The open box above the table of our seat-back mock-up is glued to an upright board and sags at the front. Design a stiffener for its underside.

Datum: the box's near rear lower corner, on the board. The box's floor is flat, 177 mm across and 144 mm out. The stiffener starts at the board, 38 mm across, and runs toward the far front corner. It may be glued to both board and floor; a 48 mm wide tape can cover its root. A short rib will be glued to its side 95 mm along. There are 90 mm free below the floor, and nothing stands in the way at the far side.

The worst load is a careless hand, 5 N down at the box's front edge. Indoors, dry. Quantity: one in the year.

A strip on edge is stiff for its weight, and card glues to both neighbours. I choose 1 mm card because it folds along a score, which gives a glue tab without a separate piece. It is cut and scored by laser, then folded by hand.

The tab is 25 mm long and lies on the board. From the fold the strip runs 188 mm at 35° to the board, so it reaches 108 mm out and 154 mm across. Its last 18 mm stand past the box's side.

The strip passes the box's side 170 mm along and 97 mm out, 47 mm short of the front edge, so the hand there has the longer lever. If the box merely hinged at the board, the strip would take 5 x 144 / 97 = 7.4 N where it passes the side. At 52 mm high it would then see 7.4 x 170 / (52²/6) = 2.8 MPa at the fold. Bending falls toward the tip, so the lower edge rises 6 mm along the way. The top edge stays straight for the glue under the floor.

The model, in build123d:

```python
"""Brace. Its origin is on the middle line at the crease, at the top edge."""

from build123d import *

CARD = 3
THIN = 1
BRACE_L = 188
BRACE_H = 52
BRACE_TURN = 35
BRACE_TAB = 25
BRACE_TAPER = 6
BRACE_HEEL = 6


def creased(plane, *points, thickness, radius):
    """A folded sheet seen from its edge, with its middle line through the points."""
    with BuildLine() as middle:
        FilletPolyline(*points, radius=radius + thickness / 2)
    with BuildSketch(plane) as sheet:
        for side in (Side.LEFT, Side.RIGHT):
            add(Face(middle.wire().offset_2d(thickness / 2, side=side)).fix(), mode=Mode.ADD)
    return sheet.sketch


with BuildPart() as brace:
    tip = Vector(0, BRACE_L).rotate(Axis.Z, BRACE_TURN)
    extrude(creased(Plane.XY, (0, -BRACE_TAB), (0, 0), (tip.X, tip.Y), thickness=THIN, radius=THIN), BRACE_H, dir=(0, 0, -1))
    with BuildSketch(Plane.YZ.rotated((0, 0, BRACE_TURN))):
        Polygon((BRACE_HEEL, -BRACE_H), (BRACE_L, -BRACE_H), (BRACE_L, BRACE_TAPER - BRACE_H), align=None)
    extrude(amount=CARD, both=True, mode=Mode.SUBTRACT)

result = brace.part
```
